Design the sliding bar that carries the front wheel of a rubber track. Lengths run backward from its front end.

- Front end, at 0: joined for good to the flat back of a steel fork. The wheel's axis is 72 mm ahead of this point and 20 mm above the bar's axis.
- Guide: a square tube, 32 x 32 inside, from 35 to 155 mm. The bar moves back 35 mm when the track is fitted.
- Rear end: an M16 rod on the bar's axis pushes it forward and enters it by 30 mm.
- Worst load on the wheel, reversing at full torque: 2.45 kN backward and 1.6 kN down.
- The fork is hot-dip galvanised when complete, and all of it works in wet sand.
- Yearly need: 120.

The guide is square and must stop the wheel from twisting, so the bar is square as well: 30 x 30 mm, with 1 mm of play on each side for zinc, paint and sand.

The worst bending is at the guide's mouth. There the downward load acts at 107 mm and the backward load eases it at 20 mm: 171 - 49 = 122 N m. On a solid 30 mm square that is 27 MPa, and thrust adds 3. Mild steel S235 is enough, and it welds to the fork.

That weld must not stand out from the bar. When the bar moves back its 35 mm, the guide's mouth comes right up to the fork, and with 1 mm of play a 5 mm fillet round a square-edged bar would stop it 4 mm short. So the four front edges have a 5 mm bevel at 45 degrees; the weld fills the bevel and is ground flush with the bar's sides.

At 150 mm long, the bar has 115 mm inside the guide in its working position, which keeps the wheel in line. I saw it from stock, mill the bevel on one end and tap the other M16, 36 mm deep, so the rod's 30 mm never reach the bottom. After galvanising, the thread is cleared with a tap.

The part in FreeCAD (millimetres):

```python
"""Idler slider."""

import FreeCAD as App
import Part
from FreeCAD import Vector

PITCH = {3: 0.5, 4: 0.7, 5: 0.8, 6: 1, 8: 1.25, 10: 1.5, 12: 1.75, 16: 2}  # ISO 261
SLIDER = 30
SLIDER_LENGTH = 150
WELD_BEVEL = 5  # filled by the weld to the fork, which is ground flush to pass into the guide


def tap(shape, d, places, depth):
    """Blind tapped holes, each into the face at its place; the tap drill goes three pitches deeper."""
    core, floor = d - PITCH[d], depth + 3 * PITCH[d]
    for place in places:
        thread = Part.makeCylinder(d / 2, depth, place - Vector(0, 0, depth))
        drill = Part.makeCylinder(core / 2, floor, place - Vector(0, 0, floor))
        tip = Part.makeCone(0, core / 2, 0.3 * core, place - Vector(0, 0, floor + 0.3 * core))
        shape = shape.cut(thread).cut(drill).cut(tip)
    return shape


slider = Part.makeBox(SLIDER, SLIDER, SLIDER_LENGTH, Vector(-SLIDER / 2, -SLIDER / 2, 0))
slider = slider.makeChamfer(WELD_BEVEL, [e for e in slider.Edges if e.CenterOfMass.z < 0.001])
slider = tap(slider, 16, [Vector(0, 0, SLIDER_LENGTH)], 36)

result = slider
Part.show(result)
```
